A lifting slide is held to a welded steel column at two heights. This piece is the upper seat. Measure from the slide's rear face, the column's middle and the column's top.

The column is 75 mm wide, and its front face stands 16 mm behind the slide's rear face. The slide's end plate is 165 mm wide and 30 mm high, level with the column's top. Its rear face has M10 threads at ±72 mm, 15 mm down. An 8 mm dowel at +55 mm, also 15 mm down, stands out 10 mm. It must fix the slide sideways only, because a lower seat fixes its height.

Two 6 mm hoses come down behind the plate, centred at −30.5 and −20.5 mm and 6 mm behind its rear face. A sensor bracket begins 62 mm below the column's top.

The overhung load pulls the seat forward with 135 N. Twenty a year, indoors.

S235 flat bar welds to the column. The face, groove, slot and holes are finished after welding, so distortion doesn't reach the slide.

The pad is 165 × 60 × 16 mm, which ends 2 mm above the sensor bracket. M10 screws enter from behind, where the pad stands out beside the column. Their 10.5 mm counterbores leave 5.5 mm under the heads.

The dowel enters an upright slot, 8.04 mm wide and 12 mm long. It holds the slide sideways and leaves the height to the lower seat.

A groove 20 mm wide and 10.5 mm deep gives the hoses 2 mm at each side and 1.5 mm behind. It leaves 5.5 mm of steel. One screw's 68 N acts 36.5 mm from the groove's edge, so the stress there is 68 × 36.5 / (60 × 5.5² / 6) = 8 MPa.

The model, in CadQuery:

```python
"""Upper pad."""

import cadquery as cq

RUN = 0.04  # added to the dowel's diameter for the slot's width
PAD_T = 16
UPPER_PAD_W = 165
UPPER_PAD_H = 60
PAD_GROOVE_W, PAD_GROOVE = 20, 10.5  # way for the lift's hoses
PAD_SCREW_X, PAD_DOWEL_X, PAD_SLOT_L = 72, 55, 12
END_T = 30
CYLINDER_X = -25.5
CLEARANCE = {3: 3.4, 4: 4.5, 5: 5.5, 6: 6.6, 8: 9, 10: 11}
COUNTERBORE = {4: (8, 4.5), 5: (10, 5.5), 6: (11, 7), 8: (14, 9), 10: (18, 10.5)}

PAD_SLOT_W = 8 + RUN

pad = cq.Workplane(origin=(0, 0, -UPPER_PAD_H)).box(
    UPPER_PAD_W, PAD_T, UPPER_PAD_H, centered=(True, False, False)
)
slot = (
    cq.Workplane("XZ", origin=(PAD_DOWEL_X, 0, -END_T / 2))
    .slot2D(PAD_SLOT_L, PAD_SLOT_W, 90)
    .extrude(-PAD_T)
)
groove = cq.Workplane(origin=(CYLINDER_X, 0, -UPPER_PAD_H)).box(
    PAD_GROOVE_W, PAD_GROOVE, UPPER_PAD_H, centered=(True, False, False)
)
pad = pad.cut(slot).cut(groove)

result = (
    pad.copyWorkplane(cq.Workplane("ZX", origin=(0, PAD_T, 0)))
    .pushPoints([(-END_T / 2, -PAD_SCREW_X), (-END_T / 2, PAD_SCREW_X)])
    .cboreHole(CLEARANCE[10], *COUNTERBORE[10])
)
```
